Where a powered leg bends, its cable crosses over the round housing of the joint's motor. It needs a smooth place to be tied down there, so that it doesn't chafe on the metal or slide off.

- Housing: anodised aluminium, 76 mm diameter. The free cylinder runs from 27 to 58 mm, measured along the joint's axis from the link's inner face.
- At 27 mm a flange begins, 90 mm in diameter. Its nearest screw heads are 5.5 mm across, 3 mm high and centred 20.75 mm to each side of the part's middle.
- Cable: 7 mm at the hip, 5.5 mm at the knee, running round the housing. Small cable ties hold it.
- No holes may be made in the housing, which is sealed.
- Four per machine, 400 a year.

With no holes allowed, the saddle is glued on, so its back is curved to the housing's 38 mm radius for full contact. It is 28 mm wide and stays 4 mm clear of the screw heads on each side. Along the axis it fills 35 to 56 mm, 8 mm off the flange and 2 mm short of the free cylinder's end.

The ties have to pass behind it. Two grooves, 4 mm wide and at least 1.7 mm deep, run across the back parallel to the joint's axis, 8 mm apart. A tie should slip through after the glue has set and be replaceable later, and this is what sets the saddle's place. The flange stands 7 mm above the cylinder; if the grooves opened only 2 mm from it, a tie pushed through would butt against it. The 8 mm leave the tie room to turn outward. The body is 5 mm thick, which leaves at least 2.7 mm over the grooves along most of their length. At their very mouths the rounding takes this down to 0.7 mm, but half a millimetre further in it is 2 mm again. All outer edges and the four corners are rounded to 2 mm. That takes in the two edges that the ties cross and the two that the cable crosses, 14 mm to each side of the middle, which would chafe its jacket if they were sharp.

Sintered PA12 is tough and kind to cable jackets, and it gives the curved back and grooves without a mould.

The part in FreeCAD (millimetres):

```python
"""Cable saddle. On the housing's top, which lies toward -X here; the leg's cable is tied to it. Z is the joint's axis, measured from the link's inner face."""

import math
import FreeCAD as App
import Part
from FreeCAD import Vector

SADDLE = (38, 43, 14, 35, 56)  # radii, half width and heights of the cable saddle on the housing


def block(xs, ys, zs):
    return Part.makeBox(abs(xs[1] - xs[0]), abs(ys[1] - ys[0]), abs(zs[1] - zs[0]), Vector(min(xs), min(ys), min(zs)))


inner, outer, half, low, high = SADDLE
saddle = Part.makeCylinder(outer, high - low, Vector(0, 0, low))
saddle = saddle.cut(Part.makeCylinder(inner, high - low + 2, Vector(0, 0, low - 1)))
saddle = saddle.common(block((-outer - 1, 0), (-half, half), (low - 1, high + 1)))
edges = [e for e in saddle.Edges if any(math.hypot(v.X, v.Y) > outer - 0.01 for v in e.Vertexes)]
saddle = saddle.makeFillet(2, edges)  # cable and ties cross the outer edges
for way in (-1, 1):
    saddle = saddle.cut(block((-inner - 1.5, 0), (way * 4, way * 8), (low, high)))

result = saddle
Part.show(result)
```
